- Joins a crank on a ball robot's turret to an anchor in the fixed deck, so that the turning crank swings the turret.
- Datum: deck top, z = 0. The two axes are parallel and 62.5 mm apart.
- Crank end: a 4.6 mm hole in a plate 3 mm thick, underside at z = 4.8. A 2.2 mm screw and washer go on from above.
- Anchor end: it slides in a 5.2 mm slot through the deck, which is 2.5 mm thick, and in a 5.3 mm slot of a slider below, from z = -5.3 to a floor at -10.7. Both are ABS and run dry.
- It is dropped into both slots at once, in sight.
- Load: 28 N push and pull at mid-stroke; allow 60 N near the ends if the head is held.
- Up to 15 cycles a minute, indoors. 4,000 a year.

Dry sliding in ABS slots and a pivot at each end call for acetal, and one moulding can include both pins.

The bar is 8 x 3 mm. As a strut it buckles at π² x 2,700 x 18 / 62.5² = 123 N, twice the 60 N allowed.

At the crank end a 4.4 mm spigot stands 3.5 mm above the bar. It ends 0.2 mm above the crank's plate, so the washer closes on the spigot and the joint stays free. A 1.75 mm hole takes the screw.

At the anchor end a shoulder runs 0.2 mm above the deck. Below it the pin starts at 5.1 mm and tapers slightly down to z = -10.5, which leaves 0.2 mm over the slider's floor. A 0.6 mm chamfer helps it find both slots. The pin is cored 2.2 mm from above so that it doesn't sink. The mould parts at the bar's lower face.

CAD program (build123d, mm):

```python
"""Swing link.

The part's origin is on the crank end's axis, at the bar's lower face, 1.5 mm above the deck's top.
The heights among the constants count from the robot's base, where the deck's top is at 96.
"""

import math
from build123d import *

DRAFT = 1
FINE = 0.6
SMALL_PILOT = 1.75
DECK_TOP = 96
PIN_CHAMFER = 0.6
ANCHOR_D = 5
CRANK_Z = 100.8
CRANK_T = 3
LINK_L, LINK_W, LINK_Z, LINK_T, LINK_SPIGOT, ANCHOR_END = 62.5, 8, 97.5, 3, 4.4, 85.5
CUT, ORIGIN = Mode.SUBTRACT, [(0, 0)]


def slot(a, b, width):
    with BuildSketch() as outline:
        with Locations(((a[0] + b[0]) / 2, (a[1] + b[1]) / 2)):
            SlotCenterToCenter(math.dist(a, b), width, rotation=math.degrees(math.atan2(b[1] - a[1], b[0] - a[0])))
    return outline.sketch


def pad(sketch, z0, z1, draft=DRAFT, mode=Mode.ADD, on=Plane.XY):
    """Extrudes the sketch from z0 to z1, narrowing by the draft."""
    way = on.z_dir * math.copysign(1, z1 - z0)
    faces = [on.offset(z0) * face for face in sketch.faces()]
    return extrude([face if face.normal_at().dot(way) > 0 else -face for face in faces], abs(z1 - z0), dir=way, taper=draft, mode=mode)


def posts(places, d, z0, z1, draft=DRAFT, mode=Mode.ADD, on=Plane.XY):
    """Round bosses, d across at z0, narrowing toward z1 by the draft."""
    high = abs(z1 - z0)
    planes = [Plane(on.from_local_coords((x, y, z0)), on.y_dir, on.z_dir * math.copysign(1, z1 - z0)) for x, y in places]
    tip = d / 2 - high * math.tan(math.radians(draft))
    add([Solid.make_cone(d / 2, tip, high, p) if draft else Solid.make_cylinder(d / 2, high, p) for p in planes], mode=mode)


def bores(places, d, z0, z1, draft=0, on=Plane.XY):
    posts(places, d, z0, z1, draft, CUT, on)


spigot, pin = CRANK_Z + CRANK_T + 0.2 - LINK_Z, ANCHOR_END - LINK_Z
with BuildSketch() as flat:
    add(slot((0, 0), (LINK_L, 0), LINK_W))
    Circle(5)
with BuildPart() as link:
    pad(flat.sketch, 0, LINK_T, 0)
    posts(ORIGIN, 9, 0, -1, 0)
    posts(ORIGIN, LINK_SPIGOT, LINK_T, spigot, 0)
    bores(ORIGIN, SMALL_PILOT, spigot, -1)
    posts([(LINK_L, 0)], LINK_W - 0.6, 0, DECK_TOP + 0.2 - LINK_Z, 0)
    posts([(LINK_L, 0)], ANCHOR_D + 0.1, 0, pin, FINE)
    chamfer(link.edges().group_by(Axis.Z)[0], PIN_CHAMFER)
    bores([(LINK_L, 0)], 2.2, LINK_T, pin + 1.5, FINE)

result = link.part
```
